A walking robot's torso needs a front plate that closes the battery bay and shares the load of two hip servos, each 0.73 N m at stall, with a plate behind. From the middle between the hip axes, as (across, height), the servos have 9 mm collars at (±27.5, 0) and screws at ±20.5 and ±34.5, heights −7 and 27, with wheels turning 1.5 mm ahead of their faces; shoulder mounts have M2 threads at ±16 and ±43, heights 38 and 72; and a top plate, upper face at 76.5, has threads at ±22.5 and ±42, 4 mm behind the servo faces. The battery hatch has an upright 12 mm wide that stands up to 3.8 mm ahead of the servo faces and ends in a forward hook 1 mm thick at height −4.5, the chest cover's screw boss ends 5 mm ahead of those faces at (0, 2.5), and the yearly need is 20,000.

The hatch's upright needs room ahead of the battery, while the servos need a flat plate on their faces. One stamping in 1 mm 5052-H32 does both: a rib 20 mm wide steps the middle 4 mm forward over the full height.

The rib's inner face is 4 mm ahead of the servo faces, 0.2 mm clear of the upright. Its outer face is at 5 mm, where the chest cover's boss lands. The fold also stiffens the plate lengthwise.

- The hook's slot is 12.8 × 2.4 mm for a 12 × 1 mm hook, so the hook still enters when the hatch is pushed up against the battery.
- The lower hip screws are countersunk, because the wheels pass 0.5 mm ahead of the plate.
- Two top flanges fold over the top plate, with 2.4 mm holes for the bend's scatter.
- The rib's window is 12 mm wide and stays on its flat crest, clear of the bends.

Two more windows flank the rib.

The part in CadQuery (millimetres):

```python
"""Front frame, seen from in front: x across and y up from the middle between the hip axes, z forward; the servo faces lie at z = 17."""

import cadquery as cq

HIP_X = 27.5  # hip roll axis from the middle
SHOULDER_Z = 65  # shoulder pitch axis above the hip roll axes
SHOULDER_X = 72  # shoulder roll axis from the middle
T = 1  # all brackets
BEND_R = 1
BEND_OUT = BEND_R + T
CLEAR_D = 2.2
WIDE_D = 2.4  # where a bend lies between two holes that must meet
SUNK_D = 3.2  # countersink for the 3 mm heads of the lower hip screws
SERVO_NOSE, SERVO_TAIL, SERVO_W = 10, 30, 20
PLAIN_HALF = 17  # plain case, for plates that pass under the horn
FACE = 22.5  # horn, idler and shoulders from the middle
SCREW_IN = 3  # case screws from the case's sides
CASE_V = SERVO_W / 2 - SCREW_IN
TAIL_HOLES = [(SERVO_TAIL - SCREW_IN, v) for v in (-CASE_V, CASE_V)]
NOSE_HOLES = [(SCREW_IN - SERVO_NOSE, v) for v in (-CASE_V, CASE_V)]
BOSS_D = 9
U_DEPTH = 20  # axis to the outside of a U bracket's web
FRAME_IN = PLAIN_HALF
FRAME_OUT = FRAME_IN + T
FRAME_HALF, FRAME_LOW, FRAME_TOP = 47.5, -10.5, 77.5
FRAME_SIDE = [(37.5, FRAME_LOW), (37.5, 23), (FRAME_HALF, 33.5)]
DECK_Z = FRAME_TOP - 2 * T  # underside of the top plate
RIB_HALF, RIB_OUT = 10, 22
SHOULDER_SERVO_X = SHOULDER_X - U_DEPTH - FACE
MOUNT_TAB = 3.5  # frame screws from the servo's faces
MOUNT_ROWS = (SHOULDER_Z + CASE_V, SHOULDER_Z - TAIL_HOLES[0][0])
MOUNT_SCREWS = [(s * (SHOULDER_SERVO_X + a * (PLAIN_HALF - MOUNT_TAB)), z) for s in (-1, 1) for a in (-1, 1) for z in MOUNT_ROWS]
HIP_SCREWS, HIP_SUNK = ([(s * HIP_X + v, u) for s in (-1, 1) for u, v in holes] for holes in (TAIL_HOLES, NOSE_HOLES))
DECK_SCREWS = [(s * x, 13) for s in (-1, 1) for x in (22.5, 42)]
CHEST_SCREW = (0, 2.5)  # driven from behind, through a slot in the plate behind the battery bay
SENSOR_HOLES = [(-37.2, 60.5), (37.2, 60.5)]
HATCH_TONGUE = 6
HATCH_SLOT_Z = -4.5
HATCH_SLOT_H = 2.4  # the tongue still finds it when the hatch is pressed up against the battery


def rounded(outline, radius=1.0, holes=(), d=CLEAR_D):
    """A sketch of the outline with its screw holes; a corner may carry its own radius as a third number, and 0 leaves it sharp."""
    points = [corner[:2] for corner in outline]
    sketch = cq.Sketch().polygon([*points, points[0]])
    for corner in outline:
        if r := (corner[2] if len(corner) > 2 else radius):
            nearest = cq.selectors.NearestToPointSelector((*corner[:2], 0))
            sketch = sketch.reset().vertices(nearest).fillet(r).reset()
    if holes:
        sketch = sketch.push(holes).circle(d / 2, mode="s").reset()
    return sketch


def mirrored(half):
    """The whole outline from its right half, given from below upward; corners may carry radii."""
    return [*half, *((-x, *rest) for x, *rest in reversed(half))]


def frame_plate():
    """What both frames share, seen from outside: the outline, the servos' holes and two flanges over the top plate."""
    left, right, low = 12.5, 46, 9.7
    plate = (
        cq.Workplane("XY", origin=(0, 0, FRAME_OUT))
        .placeSketch(rounded(mirrored([*FRAME_SIDE, (FRAME_HALF, DECK_Z, 0)]), 2))
        .extrude(-T)
        .pushPoints([(-HIP_X, 0), (HIP_X, 0)])
        .hole(BOSS_D + 0.4)
        .pushPoints(HIP_SCREWS)
        .hole(CLEAR_D)
        .pushPoints(MOUNT_SCREWS)
        .hole(WIDE_D)
        .pushPoints(HIP_SUNK)
        .cskHole(CLEAR_D, SUNK_D, 90)
    )
    section = [
        (DECK_Z - T, FRAME_IN, 0),
        (FRAME_TOP - T, FRAME_IN, BEND_R),
        (FRAME_TOP - T, low, 0),
        (FRAME_TOP, low, 0),
        (FRAME_TOP, FRAME_OUT, BEND_OUT),
        (DECK_Z - T, FRAME_OUT, 0),
    ]
    outline = [(left, FRAME_OUT, 0), (right, FRAME_OUT, 0), (right, low), (left + 3, low), (left, low + 3)]
    screws = [hole for hole in DECK_SCREWS if hole[0] > 0]
    flange = (
        cq.Workplane("YZ", origin=(left, 0, 0))
        .placeSketch(rounded(section))
        .extrude(right - left)
        .intersect(
            cq.Workplane("XZ", origin=(0, FRAME_TOP, 0))
            .placeSketch(rounded(outline, 1, screws, WIDE_D))
            .extrude(3 * T)
        )
    )
    return plate.union(flange).union(flange.mirror("YZ"))


foot, crest = RIB_HALF + BEND_R, RIB_HALF - BEND_OUT
middle, length = (FRAME_LOW + DECK_Z) / 2, DECK_Z - FRAME_LOW

# the rib down the middle; its feet reach into the plate
rib_section = mirrored([
    (RIB_HALF - T, RIB_OUT - T, BEND_R),
    (RIB_HALF - T, FRAME_IN, BEND_OUT),
    (foot + T, FRAME_IN, 0),
    (foot + T, FRAME_OUT, 0),
    (RIB_HALF, FRAME_OUT, BEND_R),
    (RIB_HALF, RIB_OUT, BEND_OUT),
])
rib = cq.Workplane("XZ", origin=(0, DECK_Z, 0)).placeSketch(rounded(rib_section)).extrude(length)

front = cq.Workplane("XY", origin=(0, 0, RIB_OUT))
depth = RIB_OUT - FRAME_IN + T
opening = front.center(0, (41 + 65.5) / 2).rect(2 * (crest - 2), 65.5 - 41).extrude(-depth)  # the opening stays on the crest
windows = front.pushPoints([(-22.3, 54), (22.3, 54)]).rect(14, 24.5).extrude(-depth).edges("|Z").fillet(1.5)
hatch_slot = (
    front.center(0, HATCH_SLOT_Z)
    .rect(2 * HATCH_TONGUE + 0.8, HATCH_SLOT_H)
    .extrude(-depth)
    .edges("|Z")
    .fillet(0.5)
)

frame = (
    frame_plate()
    .cut(cq.Workplane("XY", origin=(0, middle, FRAME_IN)).box(2 * foot, length + 2, 4 * T))
    .union(rib)
    .cut(opening)
    .cut(windows)
    .cut(hatch_slot)
    .faces(">Z")
    .workplane(origin=(0, 0, RIB_OUT))
    .pushPoints([(s * x, y) for s in (-1, 1) for x, y in ((13.3, 53), (29.5, 32), (17, 30.5), (35, 31))])
    .hole(1.8)
    .pushPoints([(-5, 36), (5, 36)])
    .hole(3.2)
    .pushPoints(SENSOR_HOLES)
    .hole(4)
    .pushPoints([CHEST_SCREW])
    .hole(CLEAR_D)
)

result = frame
```
